- Needed: 400 a year, two for each chain pulley of a stacker's mast. They hang the pulley's pin under the mast's top plate.
- Datum: the pulley's axis. The plate's underside is 58 mm above it.
- The pin is 24.97 mm in diameter, but 24.77 mm at its end, in the outer piece. An M6 screw, 20 mm above the axis, keeps it from turning.
- Of the pulley's 10.8 kN, the more heavily loaded piece takes 6.1 kN, downward.
- At full lift the fork carriage's side plate stops 60 mm below the axis. It stands under the outer piece, from 67 to 7 mm behind the axis. Should the chains be set wrongly, the carriage must be caught after 8 mm more.
- Both holes of a pair must line up once in place. Indoor use.

The pull is modest, so alignment and the stop decide the shape. I laser-cut the lug from 12.7 mm S355, 56 mm wide, and weld its upper edge to the top plate.

Beside the 25 mm hole, 2 × 15.5 × 12.7 mm of steel carries 6.1 kN at 15.5 MPa. The bore presses on the pin with 6,100 / (25 × 12.7) = 19 MPa.

The lug's tail goes down to 52 mm below the axis, which gives the 8 mm asked for. It is 24 mm wide at its end and meets 21 mm of the carriage's side plate. The front corner, which has nothing to stop, is cut away at a slant.

The bore is reamed while the plate is loose. The lugs are then welded on one mandrel, which holds the bores in line. Once it is drawn, the welds may still pull the outer bore a little aside; the pin's thinner end has 0.23 mm of play there to take that up. Every lug has the M6 thread, so there is only one part to make.

The part in CadQuery (millimetres):

```python
"""Pulley lug; the pulley's axis is at the origin, y points up and x to the front. Its tip is the carriage's upper stop. The four lugs of a mast are reamed first, and welded to its top plate on one mandrel, which is drawn before the mast's uprights close its way."""

import cadquery as cq

T13 = 12.7
STROKE = 1250  # of the cylinders; the chains double it at the forks
INNER_TOP = 1890
PULLEY_Z = 1832
PULLEY_BEARING = (25, 62, 17)  # 6305
PIN_SCREW_R = 20
CHEEK_TOP = 522
OVERRUN = 8  # under the upper stop at full stroke, so that the cylinders end the lift however the chains are set

top, stop = INNER_TOP - PULLEY_Z, CHEEK_TOP + STROKE + OVERRUN - PULLEY_Z
lug = (
    cq.Workplane("XY")
    .polyline([(-28, top), (28, top), (28, -20), (-4, stop), (-28, stop)])
    .close()
    .moveTo(0, 0)
    .circle(PULLEY_BEARING[0] / 2)
    .moveTo(0, PIN_SCREW_R)
    .circle(6 / 2)
    .extrude(T13)
)

result = lug
```
